- Closes the motor side of a strain wave reducer in a robot's shoulder, carries its input shaft and passes the torque to the arm's cheek plate.
- Datum: face against the plate, z into the reducer, mm.
- Plate: 8 thick, centring bore 32, two 4.02 dowel holes on a 62 circle at 15° and 195°.
- Gear ring: 70 across, front face at z = 10, twelve M3 clearance holes on the 62 circle from 0°. Six screws close the reducer; six, from the plate's side, mount it.
- Housing: 75 outside, bore 70, front edge at z = 8.2.
- Shaft bearing 10 x 19 x 5, from z = −1 to 4.
- Wave generator: hub 20.9 across from z = 5.3; body from z = 10.3.
- Flexspline: 50.4 across, open edge at z = 10; turns against the cover.
- Peak torque 82 N m. Greased inside. 60 a year.

Everything here shares one axis, so the cover is a turned disc with three centring diameters: 31.96 mm into the plate, 69.96 mm into the housing, and a 19.03 mm seat in which the bearing is bonded. A 17 mm lip stops the bearing.

The rim ends at z = 8, 0.2 mm short of the housing, while the spigot goes on to z = 10. So the screws clamp the gear ring and don't just pull cover and housing together.

Six of the twelve holes are counterbored 3.3 mm, which sinks the closing screws below the mounting face. The other six let the mounting screws through.

Two 4 mm dowels carry the torque: 82 / 0.062 = 1.3 kN each, or 66 MPa over 5 mm of depth. Aluminium 7075 takes that easily and keeps the joint light. A 22.9 mm bore clears the generator's hub, and a 0.8 mm recess the flexspline's edge, which would otherwise rub on the spigot's face. The cover is anodised.

The part in CadQuery (millimetres):

```python
"""Input cover 20."""

import cadquery as cq

FIT = 0.04
BOND = 0.03
COVER, PILOT, BEARING = 10, 32, (10, 19, 5)
OD, SPLINE, CIRCLE, SCREWS, SCREW = 75, 70, 62, 12, 3
TEETH, HUB = 50.8, 20.9
TORQUE_PIN = (4, 10)
CLEAR = {2: 2.4, 2.5: 2.9, 3: 3.4, 4: 4.5, 5: 5.5, 6: 6.6, 8: 9}
CAP_HEAD = {2: 3.8, 2.5: 4.5, 3: 5.5, 4: 7, 5: 8.5, 6: 10, 8: 13}

pilot = (PILOT - FIT) / 2
spigot = (SPLINE - FIT) / 2
bore = (BEARING[1] + BOND) / 2
lip = (BEARING[1] - 2) / 2

# From the outside to the bearing's lip: the spigot on the circular spline, room for the wave generator, and the bearing's seat.
cover = (
    cq.Workplane("XZ")
    .polyline([
        (pilot - 0.4, -2), (pilot, -2 + 0.4), (pilot, 0),
        (OD / 2 - 0.3, 0), (OD / 2, 0.3), (OD / 2, COVER - 2),
        (spigot, COVER - 2), (spigot, COVER - 0.3), (spigot - 0.3, COVER),
        ((TEETH + 1) / 2, COVER), ((TEETH + 1) / 2, COVER - 0.8),
        ((HUB + 2) / 2, COVER - 0.8), ((HUB + 2) / 2, 4),
        (bore + 0.3, 4), (bore, 4 - 0.3), (bore, -1),
        (lip, -1), (lip, -2),
    ])
    .close()
    .revolve(360, (0, 0, 0), (0, 1, 0))
)

# All screw holes of the circular spline; every second one, which closes the cartridge, is counterbored.
cover = (
    cover.copyWorkplane(cq.Workplane("XY"))
    .polarArray(CIRCLE / 2, 0, 360, SCREWS)
    .circle(CLEAR[SCREW] / 2)
    .cutBlind(COVER)
    .polarArray(CIRCLE / 2, 360 / SCREWS, 360, SCREWS // 2)
    .circle((CAP_HEAD[SCREW] + 0.5) / 2)
    .cutBlind(SCREW + 0.3)
)

# The large cartridges give their torque to the cheek plate through two dowels.
# Blind dowel holes, with the drill's room below them.
cover = (
    cover.copyWorkplane(cq.Workplane("XY"))
    .polarArray(CIRCLE / 2, 15, 360, 2)
    .circle(TORQUE_PIN[0] / 2)
    .cutBlind(TORQUE_PIN[1] / 2)
    .polarArray(CIRCLE / 2, 15, 360, 2)
    .circle((TORQUE_PIN[0] - 0.2) / 2)
    .cutBlind(TORQUE_PIN[1] / 2 + 1)
)

result = cover
```
